- Sits on the rod of a pneumatic valve cylinder. A sprung bolt catches it when the valve is shut, so the rod can't rise without air.
- Datum: the collar's lower face, rod axis upward.
- Rod: 16 mm shank. A shim on its shoulder carries the collar from below; the piston sits 37.5 mm above the datum, and a nut clamps the stack.
- Bolt: round nose of 10 mm diameter, moving radially, its axis 11.5 mm above the datum. Its tip is 13.5 mm from the rod axis when shot and 18 mm when drawn back.
- The rod comes down into the lock, and the collar must push the bolt aside against 26 N.
- The collar runs into a 36 mm bore.
- Holding load: 4.6 kN upward. Dry air; 120 a year.

Contact pressure settles the material. The round nose bears on about 4 mm of the collar's head, and 4.6 kN on that line gives some 2,900 MPa. Soft steel would dent, so the collar is turned from 100Cr6, hardened to 58 HRC and ground in the bore and on its faces.

The head is 35 mm across, which leaves 0.5 mm to the surrounding bore and 0.5 mm to the drawn-back bolt. It is 6 mm high, so the shot nose passes over it with 0.5 mm of play.

Its lower edge is a 45° cone, 4.5 mm high, that pushes the bolt back as the rod comes down. Above the head a 24 mm neck leaves the tip 1.5 mm of room.

The neck runs on up to the piston, so the collar is also the spacer between piston and rod shoulder.

CAD program (build123d, mm):

```python
"""Lock collar. The bolt over its head holds the disc down against 4.6 kN, of a vented pump and the O-ring; its cone pushes the bolt aside on the way in."""

from collections import namedtuple
from build123d import *

Thread = namedtuple("Thread", "d pitch length")
Tube = namedtuple("Tube", "outside bore length")
SLIP = 0.1
LID_Z, LID_T = 994.5, 19.5
CYLINDER_Z = LID_Z + LID_T
CAP_H = 40
BARREL = Tube(87, 80, 220)
BARREL_Z = CYLINDER_Z + CAP_H
MAIN_STROKE = 170
ROD_HEAD = Thread(16, 1.5, 27)
CAP_SPIGOT = 8
CAP_FLOOR = 12
PISTON = Tube(79.4, ROD_HEAD.d, 32)
PISTON_Z = BARREL_Z + BARREL.length - CAP_SPIGOT - MAIN_STROKE - PISTON.length
ROD_SHOULDER_Z = CYLINDER_Z + CAP_FLOOR
LOCK_SHIM = Tube(22, 16.1, 0.5)
LOCK_COLLAR_Z, LOCK_HEAD, LOCK_LEAD_IN = ROD_SHOULDER_Z + LOCK_SHIM.length, Tube(35, 0, 6), 4.5
LOCK_COLLAR = Tube(24, ROD_HEAD.d + SLIP, PISTON_Z - LOCK_COLLAR_Z)


def turn(profile, mode=Mode.ADD, on=Plane.XY):
    """Revolves (radius, height) or (radius, height, corner radius) points about the plane's normal."""
    revolve(outline(profile, Plane(on.origin, on.x_dir, -on.y_dir)), Axis(on.origin, on.z_dir), mode=mode)


def outline(points, on=Plane.XY):
    with BuildSketch(on) as sketch:
        with BuildLine():
            Polyline(*[point[:2] for point in points], close=True)
        make_face()
        for x, y, radius in (point for point in points if len(point) == 3):
            fillet(sketch.vertices().sort_by_distance((x, y, 0))[0], radius)
    return sketch.sketch


bore, neck, head = LOCK_COLLAR.bore / 2, LOCK_COLLAR.outside / 2, LOCK_HEAD.outside / 2
with BuildPart() as piece:
    turn([(bore, 0), (head - LOCK_LEAD_IN, 0), (head, LOCK_LEAD_IN), (head, LOCK_HEAD.length), (neck, LOCK_HEAD.length, 1),
          (neck, LOCK_COLLAR.length), (bore, LOCK_COLLAR.length)])

result = piece.part
```
